- Scrubs the pool's floor and walls. Eight of these cover one roller of a robot, and each must be replaceable.
- Datum: the roller's axis.
- The core is 55 across and 310 long, with eight T channels along it: 8 wide from radius 21.5 to 24.7, with a mouth 5 wide.
- Flanges 62 across close both ends once the strips are in.
- The floor lies 44 from the axis when the robot's tracks bear on it. The body leaves a radius of 57 free.
- Only about 8.5 N presses the whole robot, with both rollers, onto the surface. The brushes must yield to that.
- 45 rpm, both ways. Tiles, liner and concrete; chlorine and sun.
- 480,000 a year.

The strip has to be soft enough to bend under a few newtons and hold itself in a channel, so mat, foot and fins are one TPE moulding.

The T foot is 7.4 mm wide with a 4.6 mm neck, and slides in from the end with 0.3 mm a side under the lips. The mat is 3 mm thick and has 45 degrees to cover, so eight strips close the circle. If the mats meet with no gap, or the core's 2.8 mm lips have only 0.1 mm of play between foot and mat, less than a soft moulding varies, a strip can bind on its way in. So each long edge of the mat lies 0.2 mm back, which leaves 0.4 mm between neighbours, and the top of the foot lies at radius 24.4, which gives the lips 0.3 mm of play.

Two rows of fins reach radius 53. That is 9 mm past the floor line, so they always wipe, and it leaves 4 mm to the body. They taper from 1.6 to 1 mm. In TPE of 60 Shore A, I estimate 5 N to bend those of both rollers together until the tracks bear; this needs a test.

Each row is cut into tabs about 23 mm long with 6 mm gaps, which bend one by one over steps. The second row is shifted by half a pitch, so it sweeps what the gaps leave.

The model, in build123d:

```python
"""Brush strip."""

import math
from build123d import *

DRAFT = 1
BRUSH_HALF = 155
BRUSH_MAT_R = 30.5
FIN_R = 53
FIN_ROWS, BRUSH_STRIPS, TABS, TAB_GAP, TAB_ROOT, TAB_TIP = 16, 8, 11, 6, 1.6, 1
TAB_PITCH = (2 * BRUSH_HALF + TAB_GAP) / TABS
CORE_R = 27.5
CORE_SLOT_W = 8
CORE_SLOT_R = 21.5
SIDE, FRONT = Plane.YZ, Plane.XZ  # sketches (y, z) at x, and (x, z) at -y


def slope(degrees):
    return math.tan(math.radians(degrees))


def polar(r, degrees, centre=(0, 0)):
    return centre[0] + r * math.cos(math.radians(degrees)), centre[1] + r * math.sin(math.radians(degrees))


def rect(x0, x1, y0, y1):
    return [(x0, y0), (x1, y0), (x1, y1), (x0, y1)]


def outline(points, z=0, radius=0, grow=0, on=Plane.XY):
    """A closed outline through corners (u, v) or (u, v, radius), grown all round."""
    spots = [Vector(p[0], p[1], z) for p in points]
    hand = math.copysign(1, sum(a.cross(b).Z for a, b in zip(spots, spots[1:] + spots[:1])))
    corners = []
    for k, spot in enumerate(spots):
        come, go = (spot - spots[k - 1]).normalized(), (spots[(k + 1) % len(spots)] - spot).normalized()
        spot += (come + go).cross(Vector(0, 0, hand)) * (grow / (1 + come.dot(go)))
        r = points[k][2] if len(points[k]) > 2 else radius
        bend = math.acos(max(-1, min(1, come.dot(go))))
        if r and bend > 1e-4:
            r = max(r + grow * hand * math.copysign(1, come.cross(go).Z), 0.3)
            leg = r * math.tan(bend / 2)
            corners.append([spot - come * leg, spot + (go - come).normalized() * (r / math.cos(bend / 2) - r), spot + go * leg])
        else:
            corners.append([spot])
    edges = []
    for corner, following in zip(corners, corners[1:] + corners[:1]):
        edges += [Edge.make_three_point_arc(*corner)] if len(corner) > 1 else []
        edges.append(Edge.make_line(corner[-1], following[0]))
    return on * Wire(edges)


def boss(d, z0, z1, at=(0, 0), draft=DRAFT, on=Plane.XY):
    """A round boss or core pin, d across at z0; it narrows toward z1 by its draft."""
    foot = Plane(on.from_local_coords((*at, z0)), on.x_dir, on.z_dir * math.copysign(1, z1 - z0))
    if not draft:
        return Solid.make_cylinder(d / 2, abs(z1 - z0), foot)
    return Solid.make_cone(d / 2, d / 2 - abs(z1 - z0) * slope(draft), abs(z1 - z0), foot)


def hole(d, z0, z1, at=(0, 0), on=Plane.XY):
    return boss(d, z0, z1, at, 0, on)


def box(x0, x1, y0, y1, z0, z1):
    return Solid.make_box(abs(x1 - x0), abs(y1 - y0), abs(z1 - z0), Plane((min(x0, x1), min(y0, y1), min(z0, z1))))


def turned(points, radius=0):
    """A profile (r, z) revolved about z."""
    return Solid.revolve(Face(outline(points, radius=radius, on=FRONT)), 360, Axis.Z)


def closed(*curves):
    """A wire of the given edges, with straight lines across the gaps between them."""
    gaps = [(a @ 1, b @ 0) for a, b in zip(curves, curves[1:] + curves[:1])]
    return Wire([e for curve, (a, b) in zip(curves, gaps) for e in ([curve, Edge.make_line(a, b)] if (a - b).length > 1e-5 else [curve])])


arc, rows, mat = 360 / BRUSH_STRIPS, FIN_ROWS // BRUSH_STRIPS, BRUSH_MAT_R
with BuildPart() as strip:
    with BuildSketch(Plane.XY.offset(-BRUSH_HALF)):
        Circle(mat)
        Circle(CORE_R, mode=Mode.SUBTRACT)
        corner = (0.2 / math.sin(math.radians(arc / 2)), 0)  # sets each long edge 0.2 back, so that a strip slides in between its neighbours
        Polygon(corner, polar(60, -arc / 2, corner), polar(60, arc / 2, corner), align=None, mode=Mode.INTERSECT)
        # T foot; between it and the mat the core's lips have 0.3 of play
        foot, neck = CORE_SLOT_W / 2 - 0.3, CORE_SLOT_W / 2 - 1.7
        Polygon(*[(r, s * w) for s in (1, -1) for r, w in [(CORE_R + 1, neck), (CORE_SLOT_R + 2.9, neck), (CORE_SLOT_R + 2.9, foot), (CORE_SLOT_R + 0.3, foot)][::s]], align=None)
    extrude(amount=2 * BRUSH_HALF)
    # three seams across the mat, and a row of round marks along it
    add([turned(rect(mat - 0.3, mat + 1, z - 0.4, z + 0.4)) for z in (-BRUSH_HALF / 2, 0, BRUSH_HALF / 2)], mode=Mode.SUBTRACT)
    add([hole(5, mat - 0.4, mat + 1, (0, (k - TABS / 2) * TAB_PITCH), SIDE) for k in range(1, TABS)], mode=Mode.SUBTRACT)
    # each row: a low rib, and thin, slightly curved tabs that are staggered from row to row
    side = lambda s: [(mat, s * TAB_ROOT / 2), (42, s * (TAB_ROOT + TAB_TIP) / 4 - 0.6), (FIN_R, s * TAB_TIP / 2 + 0.5)][::-s]
    tab = Face(closed(*[Edge.make_three_point_arc(*side(s)) for s in (-1, 1)]))
    for row in range(rows):
        starts = [(k - row % 2 / 2) * TAB_PITCH - BRUSH_HALF for k in range(TABS + row % 2)]
        spans = [(max(z, 0.1 - BRUSH_HALF), min(z + TAB_PITCH - TAB_GAP, BRUSH_HALF - 0.1)) for z in starts]
        fins = [box(mat - 1, mat + 1.2, -1.1, 1.1, -BRUSH_HALF, BRUSH_HALF), *[Solid.extrude(tab, (0, 0, z1 - z0)).translate((0, 0, z0)) for z0, z1 in spans]]
        add([fin.rotate(Axis.Z, (row + 0.5) * arc / rows - arc / 2) for fin in fins])

result = strip.part
```
